- Slide that carries a bench press's stroke to the crimping blades.
- Datum: centre x = 0, front face y = 0, T-slot floor z = 0.
- Press head, axis y = 11: T-slot with throat 14, head room 19 × 4.5, floor 8 mm deep, open to the rear.
- Frame: channel 28 × 36 mm, 57.7 mm of it engaged at the bottom.
- Conductor shaft, z = −8.7: 12 mm thick to y = 20, then 8 mm; its flats span y 2.5 to 9.5.
- Insulation shaft, z = −24.7: 12 mm to y = 2.7, then 8 mm.
- Both shafts: 12 mm clips behind y = 33.5; dials in front, read against a line on the ram; 3 mm detent balls at y = 27, sprung from M4 screws in the right face.
- Thrust block under the conductor shaft: 24 × 5.5 × 20 mm, from y = 3.05; moves 0.95 mm.
- Blades: 19 mm wide, 7 mm deep, below z = −29.4; changed from the front. An M5 screw at x = 0, z = −48.2 holds them and the cut-off punch before them; a 4 mm pin at x = 0, z = −58.2 keeps the punch square.
- Feed arm: on the left face, by an M5 screw at y = 22, z = −4.2 and a 4 mm dowel at y = 24, z = −10.7.
- Stall: 15 kN, at y = 5.5 on the shaft and on the blade.
- 30 mm stroke, 3,600 an hour, hand-greased; 1,000 a year.

At a stall the blade pushes up 5.5 mm in front of the head's axis, so the ram tilts with 15,000 × 5.5 / 57.7 = 1.4 kN at each end of its guide. It therefore needs long, hard ways. It is milled from 42CrMo4, nitrided for a hard skin and ground to 27.97 × 35.97 mm, which leaves 0.03 mm of play.

The conductor shaft bears on the ram in front of and behind its flats. The front land takes 15,000 × 4 / 7 = 8,600 N on 12 × 2.5 mm, or 290 MPa, well within this steel. Only 2.7 mm of metal stands between that bore and the T-slot floor; this is still to be tested.

The thrust block sits in a window cut from side to side. It slides in from the side, and the frame's channel then shuts it in. The blade pocket is open at the front and bottom, 19.03 mm wide, so that blades draw off forward and stay centred. A channel 2.5 mm deep down the back keeps the shaft clips off the frame.

The model, in CadQuery:

```python
"""Ram. Heights count from the blade screw, 48.2 mm below the T-slot's floor."""

import cadquery as cq

PITCH = {3: 0.5, 4: 0.7, 5: 0.8, 6: 1, 8: 1.25}  # ISO metric coarse
FINE = 0.03

RAISED = 16
SHUT_HEIGHT = 111.7  # bed to the T-slot's floor, on which the head's flange bears
BASE_T = 6
RAM_W, RAM_D, RAM_Z, RAM_BOTTOM, RAM_CHAMFER = 28, 36, 73.5, -17, 1
RAM_X, RAM_Y = (RAM_W - FINE) / 2, (0, RAM_D - FINE)
TEE_Y, TEE_THROAT, TEE_W, TEE_H, TEE_DEPTH = 11, 14, 19, 4.5, 8  # T-slot for the press head's flange
RAM_TOP = SHUT_HEIGHT + TEE_DEPTH + RAISED - BASE_T - RAM_Z
CLIP_CHANNEL_W = 14
CLIP_Y = 33.5
BLADE_W, POCKET_TOP, POCKET_R = 19, 19, 2.5
CONDUCTOR_Y = (4, 7)
STACK = CONDUCTOR_Y[1]
KEY_PIN_D, KEY_PIN_Y, KEY_PIN_Z = 4, (-6, 14), -10  # keeps the punch square
CAM_D = 12
JOURNAL_D = 8
HIGHEST_FLAT = 5.8  # from the dial's axis
DETENT_Y = 27
BALL_D = 3
TICK_DEPTH = 0.25

CONDUCTOR_Z, INSULATION_Z = 39.5, 23.5  # of the dials
CONDUCTOR_CLICKS, CONDUCTOR_STEP = 10, 0.05
CONDUCTOR_CAM_END = 20
FIRST_FLAT = HIGHEST_FLAT - (CONDUCTOR_CLICKS // 2 - 1) * CONDUCTOR_STEP
THRUST_Y = (3, 8.6)
THRUST_H = 20
THRUST_Z = CONDUCTOR_Z - FIRST_FLAT - THRUST_H
THRUST_WINDOW = (THRUST_Z - 3, THRUST_Z + THRUST_H + 2.5)
ARM_SCREW = (22, 44)
ARM_DOWEL = (24, 37.5)


def bore(mouth, at, d, depth):
    """Cylinders from the mouth's plane; a negative depth runs against its normal."""
    return mouth.pushPoints(at).circle(d / 2).extrude(depth)


def tapped(mouth, at, d, depth):
    """Thread at its full diameter, with the tapping drill two pitches deeper."""
    run_out = 2 * PITCH[d] if depth > 0 else -2 * PITCH[d]
    return bore(mouth, at, d, depth).union(bore(mouth, at, d - PITCH[d], depth + run_out))


side = (BLADE_W + FINE) / 2
ram = (
    cq.Workplane("XY", origin=(0, RAM_Y[0], RAM_BOTTOM))
    .box(2 * RAM_X, RAM_Y[1] - RAM_Y[0], RAM_TOP - RAM_BOTTOM, centered=(True, False, False))
    .edges("|Z")
    .chamfer(RAM_CHAMFER)
)

pocket = (
    cq.Workplane("XY", origin=(0, 0, RAM_BOTTOM))
    .box(2 * side, STACK, POCKET_TOP - RAM_BOTTOM, centered=(True, False, False))
    .edges("|Y and >Z")
    .fillet(POCKET_R)
)
thrust_window = (
    cq.Workplane("XY", origin=(0, THRUST_Y[0], THRUST_WINDOW[0]))
    .box(RAM_W, THRUST_Y[1] - THRUST_Y[0], THRUST_WINDOW[1] - THRUST_WINDOW[0], centered=(True, False, False))
    .edges("|X")
    .fillet(2.1)
)
clip_channel = (
    cq.Workplane("XY", origin=(0, CLIP_Y, RAM_BOTTOM))
    .box(CLIP_CHANNEL_W, RAM_D - CLIP_Y, RAM_TOP - RAM_BOTTOM, centered=(True, False, False))
)
ram = ram.cut(pocket).cut(thrust_window).cut(clip_channel)

for width, height in ((TEE_THROAT, TEE_DEPTH), (TEE_W, TEE_H)):
    ram = ram.cut(
        cq.Workplane("XY", origin=(0, RAM_D, RAM_TOP - TEE_DEPTH))
        .slot2D(2 * (RAM_D - TEE_Y) + width, width, 90)
        .extrude(height)
    )

# index line between the dials
ram = ram.cut(
    cq.Workplane("XY", origin=(0, 0, INSULATION_Z))
    .polygon(4, 2 * TICK_DEPTH)
    .extrude(CONDUCTOR_Z - INSULATION_Z)
)

front = cq.Workplane("XZ")
pocket_floor = cq.Workplane("XZ", origin=(0, STACK, 0))
right = cq.Workplane("YZ", origin=(RAM_X, 0, 0))
left = cq.Workplane("YZ", origin=(-RAM_X, 0, 0))
dials = [(0, CONDUCTOR_Z), (0, INSULATION_Z)]
detents = [(DETENT_Y, CONDUCTOR_Z), (DETENT_Y, INSULATION_Z)]

# cams and journals
ram = (
    ram.cut(bore(front, [(0, CONDUCTOR_Z)], CAM_D, -(CONDUCTOR_CAM_END + 0.5)))
    .cut(bore(front, [(0, INSULATION_Z)], CAM_D + 0.1, -(THRUST_Y[0] + 0.5)))
    .cut(bore(front, dials, JOURNAL_D, -CLIP_Y))
)

# blade screw and key pin
ram = (
    ram.cut(tapped(pocket_floor, [(0, 0)], 5, -10))
    .cut(bore(pocket_floor, [(0, KEY_PIN_Z)], KEY_PIN_D - 0.02, -(KEY_PIN_Y[1] - STACK)))
)

# detent screws and balls
ram = (
    ram.cut(tapped(right, detents, 4, -6))
    .cut(bore(right, detents, BALL_D + 0.1, -12))
)

# arm screw and dowel
ram = (
    ram.cut(tapped(left, [ARM_SCREW], 5, 7.2))
    .cut(bore(left, [ARM_DOWEL], 4, 6.5))
)

result = ram
```
